Hoses and cables for the welding gun run up the outside of the robot's lower arm, and we need a mounting point for them near the shoulder.

Take the rear of two M8 threads in the arm as datum; the other is 100 mm forward of it at the same height. Both sit in flat bosses 30 mm across. The mounting point is a 32 mm hole, 6 mm forward and 96 mm below the datum, in a panel whose outer face stands 28 mm outside the bosses. Until the hoses are fitted, a rubber plug with a 3 mm groove closes the hole. From 195 mm below the datum, the shoulder's ribs stand out further than the panel, so stay above them.

Allow for 50 N pulling outward at the hole, and for weld spatter. 1,000 a year.

Two fixing points and one offset panel make a stepped sheet. I cut it by laser from 3 mm DC01, which the plug's groove asks for, and bend it twice.

The feet lie flat on the bosses. Below them the sheet steps outward and runs down as the panel, with its outer face at 28 mm. That leaves at least 25 mm of free depth behind the 32 mm hole for fittings. The panel ends 161 mm below the datum, 34 mm short of the shoulder's ribs.

Between the screws the upper edge is cut away, which leaves two ears at least 30 mm wide. They are the weakest place. The hole lies almost below the rear ear, so I let that one carry the whole pull: 50 N × 96 mm up to its screw, on the 28 mm of 3 mm sheet that the screw's hole leaves there, gives 114 MPa, which mild steel bears.

The corners are rounded because hoses lie against them. The bracket is deburred and painted.

The part in build123d (millimetres):

```python
"""Lower dress bracket.

X runs forward, Y inward to the arm and Z up it, from an origin on the shoulder's axis.
The datum, the rear thread at the face of its boss, lies at (-32, -294, 392).
"""

import math
from collections import namedtuple
from build123d import *

Round = namedtuple("Round", "u v r")  # an arc of an outline, by its centre; hollow if r is negative


def polar(radius, angle, about=(0, 0)):
    return about[0] + radius * math.cos(math.radians(angle)), about[1] + radius * math.sin(math.radians(angle))


def disc(diameter, about=(0, 0)):
    return [Round(*about, diameter / 2)]


def grid(us, vs):
    return [(u, v) for u in us for v in vs]


CENTRE = (0, 0)
CLEAR = {3: 3.4, 4: 4.5, 5: 5.5, 6: 6.6, 8: 9, 10: 11, 12: 13.5, 16: 17.5}
DRESS_FACE, DRESS_OUT = -294, -322
LOWER_DRESS_FEET = grid((-32, 68), (392,))
DRESS_PLUGS = [(-10, 770), (-26, 296)]
FEATURES = []


def enter(kind, **sizes):
    FEATURES.append(dict(kind=kind, **sizes))


def spot(side, height, at=CENTRE):
    point = list(at)
    point.insert("XYZ".index(side[-1]), height)
    return Vector(*point)


def way(side):
    return spot(side, -1 if side[0] == "-" else 1)


def level(side, height):
    return {"X": Plane.YZ.offset(height), "Y": Plane.XZ.offset(-height), "Z": Plane.XY.offset(height)}[side[-1]]


def on(side, height, at=CENTRE, turn=0):
    """The place on a face whose z looks toward that side."""
    return Plane(spot(side, height, at), spot(side, 0, polar(1, turn)), way(side)).location


def outline(points, inset=0):
    """A sketch inside corners (u, v, radius) and Rounds, listed anticlockwise, drawn in by inset."""
    radii = [p.r if isinstance(p, Round) else 0 for p in points]
    headings = [math.atan2(b[1] - a[1], b[0] - a[0]) + math.asin((ra - rb) / math.dist(a[:2], b[:2]))
                for a, b, ra, rb in zip(points, points[1:] + points[:1], radii, radii[1:] + radii[:1]) if a is not b]
    arcs = []
    for k, after in enumerate(headings):
        point, before = points[k], headings[k - 1]
        if isinstance(point, Round):
            turn, radius, centre = (after - before) % math.copysign(math.tau, point.r), point.r - inset, point[:2]
        else:
            turn = math.remainder(after - before, math.tau)
            sign = math.copysign(1, turn)
            radius = sign * max(point[2] - sign * inset, 0) if point[2:] and point[2] else 0
            centre = polar((inset + radius) / math.cos(turn / 2), math.degrees(before + turn / 2) + 90, point)
        arcs.append([polar(radius, math.degrees(before + turn * f) - 90, centre) for f in (0, 0.5, 1)])
    with BuildSketch() as sketch:
        if arcs:
            with BuildLine():
                for arc, following in zip(arcs, arcs[1:] + arcs[:1]):
                    if arc[0] != arc[2]:
                        ThreePointArc(*arc)
                    Line(arc[2], following[0])
            make_face()
        else:
            with Locations(points[0][:2]):
                Circle(points[0].r - inset)
    return sketch.sketch


def prism(axis, ends, shape, mode=Mode.ADD):
    """An outline or a sketch, extruded between two heights."""
    sketch = outline(shape) if isinstance(shape, list) else shape
    extrude(level(axis, min(ends)) * sketch, amount=abs(ends[1] - ends[0]), dir=way(axis[-1]), mode=mode)


def spun(side, points, at=CENTRE, mode=Mode.ADD):
    """A half section (radius, height, corner radius), revolved about an axis through at."""
    place = on("+" + side[-1], 0, at, 90)
    revolve(place * (Plane.XZ * outline(points)), Axis(place.position, way(side[-1])), mode=mode)


def sunk(side, height, points, section):
    """Cuts a round tool's half section (radius, height above the face) at each point."""
    with BuildPart() as tool:
        spun("Z", section)
    add([on(side, height, p) * tool.part for p in points], clean=False, mode=Mode.SUBTRACT)


def drilled(side, height, points, d, depth, ream=False, blind=None):
    """Plain holes; blind: how much deeper than the reamer the drill goes in a blind one."""
    enter("drilled", side=side, height=height, points=points, d=d, depth=depth, ream=ream, blind=blind)
    if ream and blind is not None:
        r = pilot_drill(d) / 2
        sunk(side, height, points, [(0, -depth - blind - 0.6 * r), *[(r, -depth - blind)] * (blind > 0), (r, -depth), (d / 2, -depth), (d / 2, 0), (0, 0)])
    else:
        sunk(side, height, points, [(0, -depth - 0.3 * d), (d / 2, -depth), (d / 2, 0), (0, 0)])


def pilot_drill(d):
    return round(d, 1) - (0.5 if d > 13 else 0.2)


def folded(axis, ends, path, thick):
    """A strip bent at right angles along the corners of its middle line; the inside radius is its thickness."""
    enter("folded", axis=axis, path=path, thick=thick)
    points = [Vector(*p) for p in path]
    ways = [(b - a).normalized() for a, b in zip(points, points[1:])]
    flanks = {1: [], -1: []}
    for point, a, b in zip(points, ways[:1] + ways, ways + ways[-1:]):
        out, turn = Vector(a.Y + b.Y, -a.X - b.X) * (thick / 2 / (1 + a.dot(b))), round(a.cross(b).Z)
        for hand, flank in flanks.items():
            flank.append((point.X + hand * out.X, point.Y + hand * out.Y, abs(turn) * thick * (1.5 + hand * turn / 2)))
    prism(axis, ends, flanks[1] + flanks[-1][::-1])


def dress_bracket(foot, joggle, tip, face, feet, plug):
    with BuildPart() as bracket:
        folded("X", (-100, 100), [(DRESS_FACE - 1.5, foot), (DRESS_FACE - 1.5, joggle), (DRESS_OUT + 1.5, joggle), (DRESS_OUT + 1.5, tip)], 3)
        prism("Y", (DRESS_OUT - 1, DRESS_FACE + 1), face, Mode.INTERSECT)
        drilled("+Y", DRESS_FACE, feet, CLEAR[8], 3)
        prism("Y", (DRESS_OUT, DRESS_OUT + 3), disc(32, plug), Mode.SUBTRACT)
    return bracket.part


face = [(-66, 231, 5), (74, 231, 5), (82, 325, 15), (82, 405, 8), (52, 405, 8), (52, 374, 6), (-16, 374, 6), (-16, 405, 8), (-48, 405, 8), (-66, 360, 10)]

result = dress_bracket(405, 340, 231, face, LOWER_DRESS_FEET, DRESS_PLUGS[1])
```
